Joins gearbox, housing and jaw guide in a gripper, and keeps the pinion midway between two racks. Datum: front face, on the gearbox axis; X along the jaws.

- Housing, behind: recess 56 x 36, corners R4, 5.9 deep; M3 threads on 48 x 28. The guide block must seat on the plate, not on the housing
- Gearbox, behind: pilot 14 diameter x 4; four M2.5 threads on a 22 circle at 45 degrees
- Guide block, in front: M3 screws from the front at X ±10.5 and ±17.5, and 3 mm dowels at X ±24.5, all on Y 0
- Two 4 mm pins fixed in the block stand 4.7 into the plate at X 0, Y ±10.5, and must not touch it
- Board carrier, behind: M2.5 screws at X 23, Y ±6.5
- Gearbox torque 2.6 N m, and up to 3.5 N m when a jaw meets an obstacle at full speed; up to 677 N sideways at the pinion, when one rack takes it all
- Yearly need: 1,000

What counts here is position. The gearbox's pilot bore and the dowel holes decide how the pinion stands to the racks, so they are cut in one set-up, together with the outline. The plate is milled from 6061 and stays uncoated, which keeps the bores at size.

It is 6 mm thick in a recess of 5.9, so it stands 0.1 mm proud and the guide block seats on it. The thickness also lets the M3 heads sink 3.2 mm with 2.8 mm left beneath, and gives the block's screws 6 mm of thread, of which they fill 5. The outline has 0.1 mm of play in the recess.

Dowels are pressed into 2.97 mm holes and stay in the plate when the block comes off. The pins from the block get 4.5 mm holes, so they can't fight the dowels over position. All screws into housing and gearbox are sunk from the front, under the block.

CAD program (CadQuery, mm):

```python
"""Drive plate."""

import cadquery as cq

CLEARANCE = {2: 2.2, 2.5: 2.9, 3: 3.4}
COUNTERBORE = {2.5: (5, 2.6), 3: (6, 3.2)}
LEAD_IN = 0.3  # chamfer of the outline and of the pilot bore
MOUTH = 0.25  # chamfer of tapped and reamed holes
DOWEL_PRESS = 2.97
RECESS_W, RECESS_D, RECESS_R = 56, 36, 4  # the housing's recess, which takes the plate
RECESS_PLAY = 0.1
CORNER_PITCH = (48, 28)  # M3 screws into the housing
SLOT_Y = 10.5
STOP_PIN_ROOM = 4.5
BLOCK_SCREWS_X = (10.5, 17.5)
BLOCK_DOWEL_X = 24.5
PLATE_H = 6
GEARBOX_PCD = 22
GEARBOX_PILOT_D = 14
CARRIER_X = 14.5
CARRIER_SCREW_OUT, CARRIER_SCREW_PITCH = 8.5, 13  # two screws, driven from the rear past the board

FOOT_SCREWS = [(s * CARRIER_SCREW_PITCH / 2, CARRIER_SCREW_OUT) for s in (-1, 1)]
CARRIER_SCREWS = [(CARRIER_X + out, y) for y, out in FOOT_SCREWS]
BLOCK_SCREWS = sorted((s * x, 0) for x in BLOCK_SCREWS_X for s in (-1, 1))
BLOCK_DOWELS = [(-BLOCK_DOWEL_X, 0), (BLOCK_DOWEL_X, 0)]
STOP_PINS = [(0, -SLOT_Y), (0, SLOT_Y)]

plate = (
    cq.Workplane("XY")
    .box(RECESS_W - RECESS_PLAY, RECESS_D - RECESS_PLAY, PLATE_H, centered=(True, True, False))
    .edges("|Z")
    .fillet(RECESS_R - RECESS_PLAY / 2)
    .faces("<Z or >Z")
    .edges()
    .chamfer(LEAD_IN)
)

# pilot bore and carrier screws, from the top
plate = (
    plate.faces(">Z")
    .workplane(origin=(0, 0, 0))
    .cskHole(GEARBOX_PILOT_D, GEARBOX_PILOT_D + 2 * LEAD_IN, 90)
    .faces(">Z")
    .workplane(origin=(0, 0, 0))
    .pushPoints(CARRIER_SCREWS)
    .cskHole(2.5, 2.5 + 2 * MOUTH, 90)
)

# counterbored screws, from the underside
plate = (
    plate.faces("<Z")
    .workplane(origin=(0, 0, 0))
    .rarray(*CORNER_PITCH, 2, 2)
    .cboreHole(CLEARANCE[3], *COUNTERBORE[3])
    .faces("<Z")
    .workplane(origin=(0, 0, 0))
    .polarArray(GEARBOX_PCD / 2, 45, 360, 4)
    .cboreHole(CLEARANCE[2.5], *COUNTERBORE[2.5])
)

# stop pins, block screws and block dowels, from the underside
for spots, d in ((STOP_PINS, STOP_PIN_ROOM), (BLOCK_SCREWS, 3), (BLOCK_DOWELS, DOWEL_PRESS)):
    plate = (
        plate.faces("<Z")
        .workplane(origin=(0, 0, 0))
        .pushPoints(spots)
        .cskHole(d, d + 2 * MOUTH, 90)
    )

result = plate
```
